In a water valve's pressure regulator, a steel tube moves up and down over a soft rubber face and throttles the flow at its rim. This part holds the rubber in the floor of the valve body.

Heights are from the floor of the body's bore.
- The bore is 11.0 mm in diameter up to 3.0 mm, then widens to 13 mm at 3.8 mm.
- The rubber's face lies at 5.0 mm, square to the axis.
- The tube's rim is 6.95 mm outside and 5.8 mm inside, on the same axis. It can sink 0.5 mm into the rubber.
- The rubber is cured in place, and takes the shape it is given here. The mould needs metal to close on all round it.
- In the worst case 870 N pushes the tube down. A separate stop takes most of it.
- Surroundings: water or 50% glycol at -10 to 120 °C and up to 16 bar.
- Yearly need: 100,000.

A rubber face has to sit 5 mm above the bore's floor and stay there while a steel rim presses into it. I turn a plain cup from brass C360 bar, 5.0 mm high, and knurl its outside. At 11.02 mm it is 0.02 mm tight in the bore.

The recess for the rubber is 9 mm across and 2 mm deep. That leaves 1.0 mm of rubber outside the 6.95 mm rim, and the 0.5 mm bite uses a quarter of the depth. Round it stands a 1 mm brass wall, whose top is the face the mould closes on.

The recess ends 3 mm above the floor, exactly where the tight bore ends. The press fit therefore squeezes solid brass, and the thin wall round the rubber stands free.

The cup rests on the body over its whole underside, 10.4 mm across inside the chamfer. Even if all 870 N came through the rubber, that would be 870 / 85 = 10 MPa.

The model, in OpenSCAD:

```openscad
// Seat carrier.

$fn = 96;

CARRIER_D = 11;
CARRIER_H = 5;
RUBBER_D = 9;
RUBBER_T = 2;
PRESS = 0.02;
LEAD_IN = 0.3;
eps = 0.01;

// knurled, and drawn without its crests
module carrier_outside() {
    r = (CARRIER_D + PRESS) / 2;
    rotate_extrude()
        polygon([
            [0, 0],
            [r - LEAD_IN, 0],
            [r, LEAD_IN],
            [r, CARRIER_H],
            [0, CARRIER_H]
        ]);
}

module carrier() {
    difference() {
        carrier_outside();
        translate([0, 0, CARRIER_H - RUBBER_T])
            cylinder(d = RUBBER_D, h = RUBBER_T + eps);
    }
}

carrier();
```
